- Carries one wheel's bearing housing in the rocking axle of a driverless carrier. 160 a year.
- Datum: the wheel's axle line.
- Two flat 12.7 mm cheeks, upright and parallel to the axle, stand 101.6 mm apart, centred on the axle. The bracket joins them and must not let the wheel's camber creep.
- Bearing housing, from outside: spigot 60 mm in diameter and 19 mm long, flange 85 mm, four M6 screws on a 72 mm circle at 45°.
- Inside, a reducer stands 10 mm off. Its torque reaction, 520 N, comes through a bronze block with an 8 mm bore, 42 mm from the axle toward one cheek at axle height.
- Wheel load: 900 N, up to 140 mm outboard of the bracket's middle.
- Height free for the bracket within 45 mm above and 37 mm below the axle, where stop pads limit the rocking. The housing's flange lies outboard of the pads and clears them.

900 N at 140 mm makes a tilting moment of 126 N m, and this block has to pass it into two cheeks. It is milled from 6061-T6 plate, 101.6 × 74 × 19.05 mm, as thick as the spigot is long. The 60 mm bore leaves 7 mm of metal above and below.

Each edge has two M6 threads 52 mm apart, which pull the cheeks on. Screws alone could slip in their holes and let the camber creep, so two 6 mm dowels, 26 mm apart, sit between them. If the dowels took the whole moment, each would bear 63 N m / 26 mm = 2,400 N, or 40 MPa on 10 mm of aluminium.

For the reducer's block, a hole 42 mm from the axle holds a pressed 8 mm pin. It is reamed 0.02 mm under size and keeps 8 mm of metal toward the bore.

The bore's mouth has a 0.8 mm lead-in for the spigot. The housing's four screws thread straight into the block.

The model, in build123d:

```python
"""Drive bracket. The origin is on the wheel's axle line, in the inner face; z points outward along the axle, and y is up.
Takes the bearing housing's spigot from outside, and has a hole for the pin that bears the reducer's torque inside. Two dowels in each edge clock it."""

from build123d import *

PITCH = {2: 0.4, 3: 0.5, 4: 0.7, 5: 0.8, 6: 1.0, 8: 1.25}
DOWEL_PRESS = 0.02  # a hole that keeps a dowel is reamed so much under
DRIVE_T = 19.05
DRIVE_H = 74
DRIVE_SCREW_Z = 26
DRIVE_THREAD = 14
HOUSING_D = 60
HOUSING_PCD = 72
DOWEL_D = 6
DOWEL_IN = 10
DOWEL_Z = 13
TORQUE_PIN = (8, 24)
TORQUE_PIN_AT = 42
AXLE_BAY = 132
BUSH = (26, 15, 32, 3)
CHEEK_SEAT = 12
ROCKER_PLAY = 0.4
ROCKER_BAY = AXLE_BAY - ROCKER_PLAY - 2 * (CHEEK_SEAT + BUSH[3])  # distance between the cheeks
UP = (0, 0, 1)
ON_FLOOR = (Align.CENTER, Align.CENTER, Align.MIN)


def at(x, y, z, way=UP):
    """A place whose z axis points along way: the mouth of a hole, or the seat of a screw."""
    return Plane((x, y, z), z_dir=way).location


def circle_of(diameter, count, start=0):
    return [tuple(Vector(diameter / 2, 0).rotate(Axis.Z, start + k * 360 / count))[:2] for k in range(count)]


def tapped(places, size, depth):
    """Blind tapped holes, drilled three pitches past the thread."""
    with Locations(*places):
        Hole(size / 2, depth)
        Hole((size - PITCH[size]) / 2, depth + 3 * PITCH[size])


def through(points, diameter, z=0):
    """Holes along z, right through."""
    with Locations(*[(x, y, z) for x, y in points]):
        Hole(diameter / 2)


HOUSING_HOLES = circle_of(HOUSING_PCD, 4, 45)


def bracket_edges(height):
    return [at(way * ROCKER_BAY / 2, z, DRIVE_T / 2, (way, 0, 0)) for way in (-1, 1) for z in (-height, height)]


LEAD = 0.8

with BuildPart() as bracket:
    Box(ROCKER_BAY, DRIVE_H, DRIVE_T, align=ON_FLOOR)
    with Locations((0, 0, DRIVE_T)):
        CounterSinkHole(HOUSING_D / 2, HOUSING_D / 2 + LEAD, counter_sink_angle=90)
    through(HOUSING_HOLES, 6)
    through([(TORQUE_PIN_AT, 0)], TORQUE_PIN[0] - DOWEL_PRESS)
    tapped(bracket_edges(DRIVE_SCREW_Z), 6, DRIVE_THREAD)
    with Locations(*bracket_edges(DOWEL_Z)):
        Hole((DOWEL_D - DOWEL_PRESS) / 2, DOWEL_IN + 2.5)
        Hole(DOWEL_D / 2 - 0.1, DOWEL_IN + 3)

result = bracket.part
```
